- Closes a round window in a robot's hollow arm and holds the gland through which the cable leaves, on the joint's axis.
- Window: 80 mm across, in a flat machined face, with six M5 threads on a 94 mm circle. A rubber gasket lies between.
- Gland: M32 × 1.5 in the middle, thread 10 mm long. It stands on a seal 0.8 mm thick when squeezed, and a 5 mm locknut, 41 mm across flats, goes on from behind.
- The conduit on the gland tugs and twists a little as the joint turns.
- Coolant mist and chips outside; removed for cable repairs.
- Needed: 800 a year.

A flat steel disc does this job. Laser cutting makes outline and screw holes in one pass without a tool, and powder coating protects it from coolant.

The gland's thread sets the thickness. Of its 10 mm the seal takes 0.8 and the locknut 5, which leaves 4.2, so the plate is 4 mm. At 5 mm the nut would no longer be fully engaged. The middle hole is tapped M32 × 1.5. Four millimetres hold fewer than three turns, so the locknut secures the gland against the conduit's tugging.

The disc is 108 mm across and overlaps the window by 14 mm all round. The six 5.5 mm holes lie in the middle of that band, so the gasket is pressed on both sides of the screws.

The model, in CadQuery:

```python
"""Hub lid."""

import cadquery as cq

CLEAR = {3: 3.4, 4: 4.5, 5: 5.5, 6: 6.6, 8: 9, 10: 11}
HUB_WINDOW_R, LID_T, LID_RIM = 40, 4, 14

result = (
    cq.Workplane("XY")
    .circle(HUB_WINDOW_R + LID_RIM)
    .circle(16)
    .extrude(LID_T)
    .faces(">Z")
    .workplane(origin=(0, 0, LID_T))
    .polarArray(HUB_WINDOW_R + LID_RIM / 2, 30, 360, 6)
    .hole(CLEAR[5])
)
```
